- Fills the outer corner of an underwater vehicle's bow with buoyancy good for 600 m.
- Stations x from the nose; y and z from the hull's axis.
- Aft: the flat front of an aluminium rib, at x 842.1. It is bare here between z −59 and +59.
- Forward: another block ends at x 617.
- Inboard: a vertical tunnel's collar reaches y 240.
- Above and below: sloping frame plates, from x 655 to the rib, come within 59 of the axis plane.
- Outboard: the skin, a four-arc oval (crown arc 18° to each side). Half width 380 − 270((835 − x)/715)²; half height 210√(1 − ((835 − x)/840)²). Stay about 7 inside.
- One on each side, 24 a year.

This is leftover room, worth filling because each litre of 0.38 g/cm³ syntactic foam lifts 0.645 kg. The block is routed from a 109.3 slab, from y 243 outward, 3 clear of the collar.

The bow widens aft, so the outer face is cut in six flat steps instead of a carved curve. Each step keeps to the room at its own outer edge and begins where that room is at least 50 high.

From x 652 aft the block is only 112 high, so it slides between the upper and lower frame plates with about 3 to spare. Ahead of them it takes the full height.

No screw is needed. The end face is about 109 × 112, or 12,000 mm², and is glued to the rib. The block lifts less than 30 N, so the joint hardly works. Being symmetrical about the axis plane, it fits either side when turned over.

CAD program (FreeCAD, mm):

```python
"""Bow wing foam, drawn in the side view.

x is the station from the nose and y the height from the hull's axis; z runs outboard, from 0 at 243 off the axis.
"""

import math
import FreeCAD as App
import Part
from FreeCAD import Vector

HALF_W, HALF_H, CROWN = 380, 210, 18  # four-arc oval; the crown arc spans 18 degrees to each side
RING_X = 120
RING_R = 110
BOW_X = 835
STERN_X = 2760
BOW_AXIS, STERN_AXIS = 840, 920  # half axes of the end profiles
BOW_SCREWS_X, BOW_FORMER_ANGLE = (670, 731, 792), 41
PLATE = 15.88
END_RIBS_X = (850, 2744)
FRAME_X0 = END_RIBS_X[0] + PLATE / 2
FOAM_T = 109.3
FOAM_STEPS = 6
FOAM_GAP = 7
FOAM_CORNER = 10
LIFT_X, LIFT_Y = 710, 150
COLLAR_D = 180
SIDES = (-1, 1)


def sin(degrees):
    return math.sin(math.radians(degrees))


def cos(degrees):
    return math.cos(math.radians(degrees))


def hull_row(x):
    """Half width and half height at a station."""
    if x < BOW_X:
        return HALF_W - (HALF_W - RING_R) * ((BOW_X - x) / (BOW_X - RING_X)) ** 2, HALF_H * math.sqrt(1 - ((BOW_X - x) / BOW_AXIS) ** 2)
    fill = 1 - (max(x - STERN_X, 0) / STERN_AXIS) ** 2
    return HALF_W * fill ** 0.8, HALF_H * fill ** 0.6


def oval(x, depth=0):
    """Half width, half height and flank radius, at a depth under the skin."""
    w, h = (v - depth * math.hypot(1, (b - a) / 0.2) for v, a, b in zip(hull_row(x), hull_row(x - 0.1), hull_row(x + 0.1)))
    return w, h, w - (w - h) * sin(CROWN) / (sin(CROWN) + cos(CROWN) - 1)


def mirrored(top):
    """Corners of a side view that is the same above and below the axis."""
    return [(x, -z) for x, z in top] + top[::-1]


BOW_RIB_X = FRAME_X0 - PLATE
BOW_FORMER = (BOW_RIB_X, BOW_SCREWS_X[0] - 15, BOW_FORMER_ANGLE)
GLUE_LINE = 0.1
WING_Y = LIFT_Y + COLLAR_D / 2 + 3
BOW_FOAM_X, BETWEEN_FORMERS = (320, LIFT_X - COLLAR_D / 2 - 3), 56


def headroom(x, y):
    """Half height of the room for foam, at a station and a distance from the middle."""
    w, h, r = oval(x, FOAM_GAP)
    crown = r + (w - r) / sin(CROWN)
    return h - crown + math.sqrt(crown ** 2 - y ** 2) if y < crown * sin(CROWN) else math.sqrt(max(r ** 2 - (y - w + r) ** 2, 0))


def room_edge(x0, x1, y, corners=9):
    """Upper edge of that room in the side view, as far as it is 50 high."""
    stations = [x for x in range(math.ceil(x0), int(x1) + 1) if headroom(x, y) > 25]
    first, last = (x0 if stations[0] < x0 + 1 else stations[0]), (x1 if stations[-1] > x1 - 1 else stations[-1])
    return [(x, headroom(x, y)) for x in (first + (last - first) * (1 - cos(180 * k / (corners - 1))) / 2 for k in range(corners))]


span = (BOW_FOAM_X[1] + 2, BOW_RIB_X - GLUE_LINE)
y = WING_Y
former = (BOW_FORMER[1] - 3, BOW_X + 50)

steps = []
for k in range(1, FOAM_STEPS + 1):
    height = round(FOAM_T * k / FOAM_STEPS, 1)
    corners = [Vector(px, py, 0) for px, py in mirrored(room_edge(*span, y + height))]
    profile = Part.Face(Part.makePolygon(corners + corners[:1]))
    steps.append(profile.extrude(Vector(0, 0, height)))
block = steps[0].multiFuse(steps[1:])

for s in SIDES:
    low = s * (BETWEEN_FORMERS + HALF_H / 2) - HALF_H / 2
    room = Part.makeBox(former[1] - former[0], HALF_H, FOAM_T + 2, Vector(former[0], low, -1))
    upright = [e for e in room.Edges if e.BoundBox.ZLength > FOAM_T]
    block = block.cut(room.makeFillet(FOAM_CORNER, upright))

result = block.removeSplitter()
Part.show(result)
```
